A robot joint needs a part that ties its gear to the next link, carries 150 Nm at peak and 200 Nm when the brake slips, and can be undone from outside with an open spanner; 9,000 are needed a year. Heights run from the link's face toward the gear, angles from the link's alignment screw: the gear's 84.98 mm output ring ends at 2 mm, with sixteen M4 threads behind it on 77 mm, the first at 11.25°; a 42 × 4 mm lip seal starts at −2.5 mm; a wire tube with a 27.46 mm seat has its collar at −6.5 mm; a still ring of 112.1 mm bore surrounds the part, and the housing begins at 7.8 mm. The link has a 90 mm socket, 8 mm deep, ten M4 threads on 100 mm at ±30° to ±150° for 12 mm hexagon screws with 9 mm washers, and an M3 alignment screw at −4 mm, reaching in to radius 41.5 mm.

The 12 mm screws can't enter between link and housing, so they must sit in the link first. The 3 mm rim therefore has ten keyholes: 9.4 mm circles pass the washers, and a 12° twist brings the screws into 4.5 mm slots. The washers then lie 1.25 mm clear of the circles. The rim is 112 mm across and leaves 4.8 mm up to the housing for washer and spanner.

An 89.96 mm spigot, 6.5 mm long, centres the link. Its slot, 3.2 mm wide and open at the end, takes the alignment screw. On the other side an 85.02 mm collar reaches 3 mm over the gear. The sixteen gear screws come from the spigot's end, with heads sunk 4 mm, which leaves 4.5 mm of metal under them.

All centring faces are round and share one axis, so the part is turned from 6061-T6. Keyholes and slot are milled, and it is anodised.

The model, in FreeCAD:

```python
"""Large output flange. The link's face lies at z = -67.5, with the gear above it; the alignment screw comes in along the x axis, from +x."""

import math
import FreeCAD as App
import Part
from FreeCAD import Vector

CLEAR = {3: 3.4, 4: 4.5, 5: 5.5, 6: 6.6, 8: 8.5}
SOCKET_HEAD = {3: (5.5, 2.5), 4: (7, 3), 5: (8.5, 4), 6: (10, 5), 8: (13, 6)}  # ISO 4762: head, key
LEAD_IN = 0.4
SLIP = 0.04
ALIGN_AT = 4
ALIGN_L = 16
ALIGN_SEAT = 0.5
ALIGN_SLOT = 3.2
SPIGOT_L = 6.5
GEAR_RECESS = 1
GEAR_PILOT_L = 3
PILOT_WALL = 1.5
ALIGN_SLOT_L = SPIGOT_L - ALIGN_AT + 2


def polar(r, angle, z=0):
    return Vector(r * math.cos(math.radians(angle)), r * math.sin(math.radians(angle)), z)


def staggered(count):
    """Even angles, half a step off the x axis."""
    return [360 * (k + 0.5) / count for k in range(count)]


class Module:
    """The sizes of one joint module. Its axis is z, with the output below and the cap above; its port looks along +x."""

    def __init__(self, d, out, screw, coupling_d, coupling_screws, coupling_step, twist, pilot, rim_d, rim_t,
                 washer_d, gear_pilot, inner_d, inner_screws, seal_d, seal_w, tube_d):
        self.out = out
        self.screw = screw
        self.coupling_d = coupling_d
        self.twist = twist
        self.pilot = pilot
        self.rim_d = rim_d
        self.rim_t = rim_t
        self.washer_d = washer_d
        self.gear_pilot = gear_pilot
        self.inner_d = inner_d
        self.inner_screws = inner_screws
        self.seal_d = seal_d
        self.seal_w = seal_w
        self.tube_d = tube_d
        self.r = d / 2
        self.coupling_angles = [side * coupling_step * k for side in (1, -1) for k in range(1, coupling_screws // 2 + 1)]
        self.rim_top = self.rim_t - self.out
        self.gear_face = self.rim_top - GEAR_RECESS
        self.spigot_end = -self.out - SPIGOT_L


LARGE = Module(
    d=116, out=67.5,
    screw=4, coupling_d=100, coupling_screws=10, coupling_step=30, twist=12, pilot=90, rim_d=112, rim_t=3,
    washer_d=9,
    gear_pilot=85, inner_d=77, inner_screws=16,
    seal_d=42, seal_w=4,
    tube_d=27)


def corners(profile):
    """The points, in the XZ plane, of a closed profile of (diameter, z) or (diameter, z, chamfer)."""
    points, result = [Vector(p[0] / 2, 0, p[1]) for p in profile], []
    for k, point in enumerate(points):
        if len(profile[k]) > 2:
            result += [point + (other - point).normalize() * profile[k][2] for other in (points[k - 1], points[(k + 1) % len(points)])]
        else:
            result.append(point)
    return result


def section(profile):
    """The half section of a turned piece."""
    points = corners(profile)
    return Part.Face(Part.makePolygon(points + points[:1]))


def keyhole_d(j):
    return j.washer_d + 0.4


def keyholes(j, z, height):
    """The coupling screws' heads pass the round ends; a twist brings them over the slots."""
    r, w = j.coupling_d / 2, CLEAR[j.screw] / 2
    holes = []
    for angle in j.coupling_angles:
        middle, end = angle + j.twist / 2, angle + j.twist
        slot = Part.Wire([
            Part.Arc(polar(r + w, angle, z), polar(r + w, middle, z), polar(r + w, end, z)).toShape(),
            Part.LineSegment(polar(r + w, end, z), polar(r - w, end, z)).toShape(),
            Part.Arc(polar(r - w, end, z), polar(r - w, middle, z), polar(r - w, angle, z)).toShape(),
            Part.Arc(polar(r - w, angle, z), polar(r, angle, z) + polar(w, angle - 90), polar(r + w, angle, z)).toShape(),
        ])
        slot = Part.Face(slot).extrude(Vector(0, 0, height))
        holes.append(slot.fuse(Part.makeCylinder(keyhole_d(j) / 2, height, polar(r, end, z))))
    return holes


def align_slot_end(j):
    return j.r - ALIGN_SEAT - ALIGN_L


def align_slot(j, z, height):
    """The slot in a spigot that takes the alignment screw's tip."""
    end, w = align_slot_end(j), ALIGN_SLOT / 2
    tip = Part.Arc(Vector(end, w, z), Vector(end - w, 0, z), Vector(end, -w, z)).toShape()
    sides = Part.makePolygon([Vector(end, -w, z), Vector(j.r, -w, z), Vector(j.r, w, z), Vector(end, w, z)])
    return Part.Face(Part.Wire([tip] + sides.Edges)).extrude(Vector(0, 0, height))


def output_flange_profile(j):
    c, floor, collar, top = LEAD_IN, j.gear_face - j.seal_w - 0.5, j.gear_pilot + 2 * PILOT_WALL, j.gear_face + GEAR_PILOT_L
    return [(j.tube_d + 0.5, j.spigot_end, c), (j.pilot - SLIP, j.spigot_end, c), (j.pilot - SLIP, -j.out), (j.rim_d, -j.out, 0.2), (j.rim_d, j.rim_top, 0.2),
            (collar, j.rim_top), (collar, top, 0.2), (j.gear_pilot + 0.02, top, 0.3), (j.gear_pilot + 0.02, j.gear_face),
            (j.seal_d, j.gear_face, c), (j.seal_d, floor), (j.tube_d + 0.5, floor)]


def counterbore_d(d):
    return SOCKET_HEAD[d][0] + 0.5


j = LARGE

piece = section(output_flange_profile(j)).revolve(Vector(0, 0, 0), Vector(0, 0, 1), 360)
piece = piece.cut(keyholes(j, -j.out, j.rim_t))
piece = piece.cut(align_slot(j, j.spigot_end, ALIGN_SLOT_L))

screw_holes = []
for angle in staggered(j.inner_screws):
    at = polar(j.inner_d / 2, angle, j.spigot_end)
    hole = Part.makeCylinder(CLEAR[j.screw] / 2, j.gear_face + GEAR_PILOT_L - j.spigot_end, at)
    screw_holes.append(hole.fuse(Part.makeCylinder(counterbore_d(j.screw) / 2, j.screw, at)))
piece = piece.cut(screw_holes)

result = piece.removeSplitter()
Part.show(result)
```
